We need removable weight low in the base of a wheeled greenhouse machine. Two equal pieces lie one on the other and together weigh at least 24 kg; one person lifts each in and out, so keep each under 16 kg.

Take the middle of the stack as datum, x along the machine. The pieces rest on two flat bars, 60 mm wide, centred at y = ±150 mm. Each bar has 13.5 mm holes at x = ±150 mm for M12 bolts that pass through the whole stack. The space under and between the bars is open. The frame leaves 590 mm along x, 890 mm along y and 57 mm above the bars, but an earth terminal at x = 250, y = −150 mm needs 15 mm all round. The air is damp. We need four pieces a year.

Weight in a shallow space calls for steel. S235 plate, 450 × 340 × 12 mm, weighs 13.8 kg after its openings are cut, so two give 27.5 kg and stand only 24 mm high. The 225 mm half-length stays 10 mm clear of the earth terminal's space.

Laser cutting makes the outline and all openings in one setting. Four 13.5 mm holes on a 300 mm square match the bars. Two slots, 110 × 30 mm, serve as hand holds near the ends. They reach only to y = ±55 mm, while the bars begin at ±120 mm, so fingers can pass right through even when the plate lies in place. A 20 mm strip remains outside each slot to grip. If both plates lay the same way round, this would serve the lower one only: the upper plate's strips would lie flat on the lower one's, so a hand through the slots would lift both, 27.5 kg against the 16 kg allowed, and fingers under a strip would be crushed when the upper plate is set down. So the upper plate lies a quarter turn round, which the square of holes allows. Its ends then stand out 55 mm beyond the lower plate and 45 mm beyond the bars, free to grip from below. Between its strips and the bars 25 mm stays open, the least gap that ISO 13854 gives for a finger. The corners have a 15 mm radius, which is kinder to hands and paint.

CAD program (CadQuery, mm):

```python
"""Ballast plate."""

import cadquery as cq

CLEAR = {3: 3.4, 4: 4.5, 5: 5.5, 6: 6.6, 8: 9, 10: 11, 12: 13.5, 16: 17.5}  # ISO 273 clearance holes
BALLAST = (450, 340, 12)  # the upper plate lies a quarter turn round, so that its ends stand free to grip
BALLAST_HOLES = (300, 300)

ballast = (
    cq.Workplane("XY")
    .box(*BALLAST, centered=(True, True, False))
    .edges("|Z")
    .fillet(15)
)

# hand holds
hand_holds = (
    cq.Workplane("XY")
    .pushPoints([(-190, 0), (190, 0)])
    .slot2D(110, 30, 90)
    .extrude(BALLAST[2])
)

holes = (
    cq.Workplane("XY")
    .rarray(*BALLAST_HOLES, 2, 2)
    .circle(CLEAR[12] / 2)
    .extrude(BALLAST[2])
)

result = ballast.cut(hand_holds).cut(holes)
```
